The upper cover of a driverless carrier keeps dust and hands away from its lift and battery. It stands 1 mm above a skirt whose top is 120 mm over the floor and whose outline is 940 × 620 mm, with ends bowed to 580 mm radius. The battery's straps reach 378.5 mm. A 530 mm lifting plate rises through the top, and the cover must come off over it; a guard ring, 540 mm inside and 10 mm wide, is screwed round the opening with six M4. M5 threads wait in ribs 7 mm inside each flank, 140 mm up, at 130 and 320 mm fore and aft. Openings are needed for a front hatch 500 mm wide up to 255 mm, a rear charging block 120 mm wide up to 173 mm, a 22 mm stop button at the rear and four 156 × 22 mm light bars, 301 mm up on the bows. 150 a year.

At 150 a year a one-sided forming tool makes sense and a large injection mould does not. I vacuum form the cover from ABS with a plug, which evens the wall over a draw of 264 mm, then trim the openings on a router and paint it.

The wall is 4 mm and leans in by 1° so that the cover leaves its tool. The top is at 385 mm, with its inside 2.5 mm above the battery straps. The top edge has a 22 mm radius. At the flanks this leaves the top flat to about 284 mm from the middle, just enough for the guard ring, which ends at 280 mm.

The 540 mm opening clears the lifting plate by 5 mm all round. Eight countersunk M5 holes meet the ribs, with 3 mm between wall and rib for rubber washers that take up the forming scatter. The hatch has a 1.5 mm seam, the light bars 0.5 mm round their nominal outline.

The part in CadQuery (millimetres):

```python
"""Shell."""

import math
import cadquery as cq

LENGTH, WIDTH = 940, 620
BOW_R, BOW_ANGLE, CORNER_R = 580, 30, 35
BOW_Y = BOW_R - LENGTH / 2  # each bow's centre lies this far past the middle
SHELL_Z, TOP_Z, EDGE_R, WALL = 121, 385, 22, 4
DRAFT = 1  # the walls lean in
OPENING_D = 540
COLLAR_W = 10
COLLAR_SCREWS = 6
SHELL_SCREW_Z, SHELL_SCREW_Y = 140, (-320, -130, 130, 320)
LAMP_Z, LAMP_ANGLE, LAMP_L, LAMP_H, LAMP_R = 301, 19, 156, 22, 6
HATCH_W, HATCH_TOP, HATCH_R, SEAM = 500, 255, 30, 1.5
BUTTON_Z = 210
STOP_HOLE = 22.5
REAR_STOP_ANGLE = 24
CHARGE_BLOCK = (120, 58, 45)
CHARGE_Z = 125
CLEAR = {3: 3.4, 4: 4.5, 5: 5.5, 6: 6.6, 8: 9, 10: 11}
SUNK_HEAD = {4: (8.96, 2.48, 2.5), 5: (11.2, 3.1, 3), 8: (17.92, 4.96, 5)}
LEAN = math.tan(math.radians(DRAFT))
ENDS = (1, -1)  # front and rear; the rear repeats the front's bow and light bars


def polar(r, angle):
    return r * math.cos(math.radians(angle)), r * math.sin(math.radians(angle))


def arc(x, y, r, start, end):
    """Start, middle and end of an arc about (x, y)."""
    spokes = [polar(r, a) for a in (start, (start + end) / 2, end)]
    return [(x + dx, y + dy) for dx, dy in spokes]


def plan(inset):
    """The body's outline, seen from above."""
    bow, corner = BOW_R - inset, CORNER_R - inset
    slope = math.radians(BOW_ANGLE)
    knee = bow / math.cos(slope) - BOW_Y - (WIDTH / 2 - inset) * math.tan(slope)
    x = WIDTH / 2 - CORNER_R
    y = knee - corner * math.tan(math.radians(90 - BOW_ANGLE) / 2)
    arcs = [
        arc(0, BOW_Y, bow, -90 - BOW_ANGLE, -90 + BOW_ANGLE),
        arc(x, -y, corner, -90 + BOW_ANGLE, 0),
        arc(x, y, corner, 0, 90 - BOW_ANGLE),
    ]
    arcs += [[(-px, -py) for px, py in points] for points in arcs]

    outline = cq.Workplane("XY", origin=(0, 0, SHELL_Z)).moveTo(*arcs[0][0])
    for (_, middle, end), following in zip(arcs, arcs[1:]):
        outline = outline.threePointArc(middle, end).lineTo(*following[0])
    return outline.threePointArc(arcs[-1][1], arcs[-1][2]).close()


def skin(inset):
    """The shell's outer body, or that body so far under its surface."""
    return (
        plan(inset)
        .extrude(TOP_Z - SHELL_Z - inset, taper=DRAFT)
        .faces(">Z")
        .edges()
        .fillet(EDGE_R - inset)
    )


def bow_r(z):
    return BOW_R - max(z - SHELL_Z, 0) * LEAN


def on_bow(end, angle, z, lean=0):
    """A workplane on the surface of one end: z points out, y up."""
    s, c = end * math.sin(math.radians(angle)), end * math.cos(math.radians(angle))
    out, up = polar(1, lean)
    origin = (bow_r(z) * s, end * BOW_Y - bow_r(z) * c, z)
    return cq.Workplane(cq.Plane(origin=origin, xDir=(c, s, 0), normal=(s * out, -c * out, up)))


def on_flank(side):
    """A workplane on the right (1) or left (-1) flank: z out, y up."""
    out, up = polar(1, DRAFT)
    return cq.Workplane(
        cq.Plane(origin=(side * WIDTH / 2, 0, SHELL_Z), xDir=(0, side, 0), normal=(side * out, 0, up))
    )


def window(width, height, r):
    """A rounded rectangle."""
    return cq.Sketch().rect(width, height).vertices().fillet(r)


def end_cut(end, width, z0, z1, r, depth):
    """A rounded window, cut into the front or the rear along y."""
    return (
        cq.Workplane("XZ", origin=(0, -end * (LENGTH / 2 + 10), (z0 + z1) / 2))
        .placeSketch(window(width, z1 - z0, r))
        .extrude(-end * depth)
    )


shell = skin(0).cut(skin(WALL))

# top opening and the collar's screws
shell = (
    shell.copyWorkplane(cq.Workplane("XY", origin=(0, 0, TOP_Z + 1)))
    .hole(OPENING_D, 2 * WALL + 1)
    .polarArray((OPENING_D + COLLAR_W) / 2, 30, 360, COLLAR_SCREWS)
    .hole(CLEAR[4], 2 * WALL + 1)
)

# hatch and charge notch
shell = shell.cut(
    end_cut(1, HATCH_W + 2 * SEAM, SHELL_Z - 60, HATCH_TOP + SEAM, HATCH_R + SEAM, 120)
)
shell = shell.cut(
    end_cut(-1, CHARGE_BLOCK[0] + 4, SHELL_Z - 20, CHARGE_Z + CHARGE_BLOCK[2] + 6, 5, 40)
)

# light bars
for end in ENDS:
    for s in (-1, 1):
        lamp = (
            on_bow(end, s * LAMP_ANGLE, LAMP_Z)
            .workplane(offset=2)
            .placeSketch(window(LAMP_L + 1, LAMP_H + 1, LAMP_R + 0.5))
            .extrude(-20)
        )
        shell = shell.cut(lamp)

# rear stop button
shell = shell.copyWorkplane(
    on_bow(-1, REAR_STOP_ANGLE, BUTTON_Z, DRAFT).workplane(offset=1)
).hole(STOP_HOLE, 2 * WALL + 1)

# clearance holes with a 90 degree countersink for ISO 10642
for side in (1, -1):
    shell = (
        shell.copyWorkplane(on_flank(side).workplane(offset=1))
        .pushPoints([(y, SHELL_SCREW_Z - SHELL_Z) for y in SHELL_SCREW_Y])
        .cskHole(CLEAR[5], SUNK_HEAD[5][0] + 2, 90, 2 * WALL + 1)
    )

result = shell
```
